The part is a double-acting piston for a very flat cylinder, 1,500 a year. Heights are from the gripper's finger face, with the piston at the top of its 5.36 mm stroke.

The bore is an oval of 23 x 16, floor at z 11.5. A boss of 9.4 diameter stands in its middle up to z 14.8. The cover stops the piston at z 20.7 and has a central recess, 13.6 across, up to z 23.3. A 6.05 rod comes up through the boss and ends at z 21.3; a countersunk M3 screw from above joins it.

The seal is a 17 x 1.5 quad ring. Switches in the front wall, 1.9 either side of centre, must sense the piston through 3 x 2.5 magnets. Air reaches 6.5 bar on either side, and there is no cushioning.

The height is so short that rod joint, boss and seal must overlap. The piston is milled from 7075-T6, light for fast strokes, and hard anodised because it lands on metal.

The rim is 22.8 x 15.8, 0.1 clear all round. Its seal groove leaves 1.25 for the 1.5 cord, a squeeze of 17%. A crown of 13 diameter rises into the cover's recess and holds the screw's countersink. From below, a 10 mm pocket swallows the boss and stays 0.24 clear of it at the bottom of the stroke.

Two pads take the landing instead. Once they rest, the air presses them down with 313 mm² × 0.65 = 203 N, which on 38 mm² is 5.3 MPa. The uncushioned blow is higher. 7075-T6 yields near 500 MPa, some 90 times the resting pressure, but the blow itself is not worked out: an endurance run at 6.5 bar with the heaviest fingers must show that the pads and their hard coat last. They stand 0.3 proud, so air can get under the face beside them.

Four magnet pockets, two on each side, let the piston go in either way round. Each keeps a 0.6 wall to the seal groove and to the boss pocket.

CAD program (build123d, mm):

```python
"""Piston."""

from math import radians, tan
from build123d import *

DRILL_POINT = 140
EDGE, LEAD_IN = 0.2, 0.3  # broken edges; chamfers where pieces enter each other
JAW_STROKE = 2.5
WEDGE_ANGLE = 25  # flanks to the piston's axis
SLOPE = tan(radians(WEDGE_ANGLE))
PISTON_STROKE = JAW_STROKE / SLOPE
BORE_LENGTH, BORE_WIDTH, BORE_FLOOR = 23, 16, 11.5
ROD_BORE = 6.1
PILOT_Z = 20.7
PAD_Z = BORE_FLOOR + PISTON_STROKE
PAD_LENGTH, PAD_HEIGHT = 7, 0.3
SKIRT_Z = PAD_Z + PAD_HEIGHT
PISTON_PLAY, CROWN_D, CROWN_Z = 0.1, 13, 23.2
QUAD_Z = 19.05
QUAD_GROOVE_WIDTH = 1.7
QUAD_GLAND = 1.25
BOSS_POCKET_D, HUB_Z, SOCKET_DEPTH = 10, 20.4, 0.9
PISTON_HOLE = 3.2
PISTON_SINK = 6.72
MAGNET_X = 6.1
MAGNET_Y = 3.8
MAGNET_HOLE = 3.1
MAGNET_DEPTH = 2.6
MAGNETS = [(i * MAGNET_X, j * MAGNET_Y) for i in (-1, 1) for j in (-1, 1)]  # on both sides: the piston works either way round


def facing_down(z):
    return Plane((0, 0, z), x_dir=(1, 0, 0), z_dir=(0, 0, -1))


def facing_up(z):
    return Plane.XY.offset(z)


def point_length(d):
    """Height of a drill's cone."""
    return d / 2 / tan(radians(DRILL_POINT / 2))


def turned(profile):
    """The solid swept by an outline of (radius, z) about Z."""
    with BuildPart() as solid:
        with BuildSketch(Plane.XZ):
            with BuildLine():
                Polyline(*profile, close=True)
            make_face()
        revolve(axis=Axis.Z)
    return solid.part


def hole(*steps, sink=0, point=False):
    """The room of a hole from z = 0 down: steps of (diameter, depth), a 90 degree countersink, a drill's point."""
    r = steps[0][0] / 2
    profile = [(0, 0), (sink / 2, 0), (r, r - sink / 2)] if sink else [(0, 0), (r, 0)]
    for (d, depth), (below, _) in zip(steps, (*steps[1:], (0, 0))):
        profile += [(d / 2, -depth), (below / 2, -depth - (point_length(d) if point and not below else 0))]
    return turned(profile)


def oval(inset=0.0):
    with BuildSketch() as shape:
        SlotOverall(BORE_LENGTH - 2 * inset, BORE_WIDTH - 2 * inset)
    return shape.sketch


with BuildPart() as piston:
    extrude(facing_up(SKIRT_Z) * oval(PISTON_PLAY), amount=PILOT_Z - SKIRT_Z)
    with BuildSketch(facing_up(PILOT_Z)):
        Circle(CROWN_D / 2)
    extrude(amount=CROWN_Z - PILOT_Z)
    ends = piston.faces().sort_by(Axis.Z)
    chamfer(ends[0].edges() + ends[-1].edges(), LEAD_IN)

    # Stop pads: air reaches the face beside them
    with BuildSketch(Plane.YZ):
        with Locations((0, SKIRT_Z)):
            Trapezoid(BORE_WIDTH - 2 * (PISTON_PLAY + LEAD_IN), PAD_HEIGHT, 45, rotation=180, align=(Align.CENTER, Align.MIN))
    extrude(amount=PAD_LENGTH / 2, both=True)

    # Groove for the quad ring
    extrude(facing_up(QUAD_Z) * (oval() - oval(QUAD_GLAND)), amount=QUAD_GROOVE_WIDTH / 2, both=True, mode=Mode.SUBTRACT)

    # Pocket over the rod boss, socket for the rod, and the screw's countersink
    with Locations(facing_down(PAD_Z)):
        add(hole((BOSS_POCKET_D, HUB_Z - PAD_Z)), mode=Mode.SUBTRACT)
    with Locations(facing_down(HUB_Z)):
        add(hole((ROD_BORE, SOCKET_DEPTH), sink=ROD_BORE + EDGE), mode=Mode.SUBTRACT)
    with Locations(facing_up(CROWN_Z)):
        CounterSinkHole(PISTON_HOLE / 2, PISTON_SINK / 2, counter_sink_angle=90)

    # Magnet pockets
    with Locations(facing_down(SKIRT_Z)), Locations(*MAGNETS):
        add(hole((MAGNET_HOLE, MAGNET_DEPTH)), mode=Mode.SUBTRACT)

result = piston.part
```
